Needed: a mount for the servo that tilts a drone's tail, two a year.

- It sits on a 6 mm square carbon tube, which is free from x 61 to 110 (x aft, heights and sides from the tube's axis).
- The servo lies on its side. Its shaft is at x 92.5, 9.2 mm above the axis, and points left. The undersides of its ears must lie 4.8 mm left of the axis, so that its arm lines up with the tail's pushrod.
- Servo body: 23.5 x 8 mm, from 17.5 mm ahead of the shaft to 6 mm behind it, and 14.5 mm deep below the ears. Its ear holes, for 1.7 mm screws, are 20 mm ahead and 8.5 mm behind. Its lead, three cores of 0.9 mm side by side, leaves the front end 8.8 mm below the ears.
- The pushrod pulls or pushes along x with up to 20 N, 24 mm above the axis and 8.6 mm left of it.
- The servo must be replaceable from the left.

20 N at 24 mm above the tube tips the mount with 480 N mm. I take that on two saddles 32.5 mm apart, so each sees about 15 N. The front one is drawn shut by an M2 screw and stops the mount from sliding. The rear one only hugs the tube. The pushrod also runs 8.6 mm left of the axis, which turns the mount sideways with 172 N mm, about 5 N at each saddle. When the rod pushes ahead, this draws the rear saddle off the tube to the left, and only the front clamp's grip resists. So the rear saddle needs no screw, but it must be bonded to the tube with a film of epoxy.

Both open to the right, so the mount slips on from the left. Above them stands a plate 1.8 mm thick with a window of 25.2 x 8.3 mm, 0.15 mm larger than the servo above and below it, and 0.85 mm at each end. The servo drops in from the left until its ears rest on the plate. Its lead is 0.9 mm thick and has to pass the window's front end, where a play of 0.15 mm at each end would leave 0.3 mm at most. Pushed back, the servo leaves 1.7 mm for the lead, and 1 mm of wall remains beside each pilot hole. The ear screws then place the servo lengthwise.

A plate of 1.8 mm would hold too little of a screw's thread, so it is thickened to 4.8 mm in a 5 mm wide block at each ear, of which the window leaves 4.15 mm, with a 1.3 mm pilot hole.

Sintered PA12, printed with the plate flat, needs no tool for two a year and takes the small screws directly.

CAD program (build123d, mm):

```python
"""Servo holder. x runs aft, y to the right, z up; the axis of the tube (the backbone) lies at y = 0, z = 49."""

from build123d import *

SMALL_PILOT = 1.3
M2_CLEAR = 2.2
TUBE = 6
BACKBONE_Z = 49
CLAMP_WALL = 1.8
CLAMP_HALF = TUBE / 2 + CLAMP_WALL
CLAMP_SCREW = 4.2  # from the tube's axis
CLAMP_REACH = 6.8
CLAMP_LENGTH = 7
SERVO_X = (-17.5, 6)
SERVO_W = 8
SERVO_HOLES_X = (-20, 8.5)
SERVO_END_PLAY = 0.85  # at each end of the window: with the servo pushed back, its lead passes the front end
TAIL_SERVO = (92.5, 58.2)
SERVO_HOLDER_X = 67.5
CUT = Mode.SUBTRACT


def about(middle, size):
    return middle - size / 2, middle + size / 2


def block(x, y, z, mode=Mode.ADD):
    """A box between two limits on each axis."""
    with Locations((sum(x) / 2, sum(y) / 2, sum(z) / 2)):
        Box(abs(x[1] - x[0]), abs(y[1] - y[0]), abs(z[1] - z[0]), mode=mode)


def cross_hole(d, x, z, length=40):
    with Locations((x, 0, z)):
        Cylinder(d / 2, length, rotation=(90, 0, 0), mode=CUT)


ROUND_TUBE = about(BACKBONE_Z, TUBE)


def saddle(x, turn=0, screw=True, back=CLAMP_HALF, reach=CLAMP_REACH):
    """A U over the backbone, open below (turn 90: to the right); a screw across its mouth draws it shut."""
    with BuildPart() as clamp:
        with Locations(Pos(x, 0, BACKBONE_Z) * Rot(turn, 0, 0)):
            block(about(0, CLAMP_LENGTH), about(0, 2 * CLAMP_HALF), (-reach, back))
            block(about(0, CLAMP_LENGTH), about(0, TUBE), (-reach, TUBE / 2), CUT)
            if screw:
                cross_hole(M2_CLEAR, 0, -CLAMP_SCREW)
    return clamp.part


x, z = TAIL_SERVO
holes = [x + v for v in SERVO_HOLES_X]
with BuildPart() as holder:
    add(saddle(SERVO_HOLDER_X, 90))
    add(saddle(holes[1] - 1, 90, screw=False, reach=TUBE / 2))
    block((SERVO_HOLDER_X, holes[1] + 2.5), (-CLAMP_HALF, -TUBE / 2), (ROUND_TUBE[1], z + 6))
    for hole in holes:
        block(about(hole, 5), (-CLAMP_HALF, 0), (ROUND_TUBE[1], z + 6))
        cross_hole(SMALL_PILOT, hole, z)
    block((x + SERVO_X[0] - SERVO_END_PLAY, x + SERVO_X[1] + SERVO_END_PLAY), (-10, 10), about(z, SERVO_W + 0.3), CUT)

result = holder.part
```
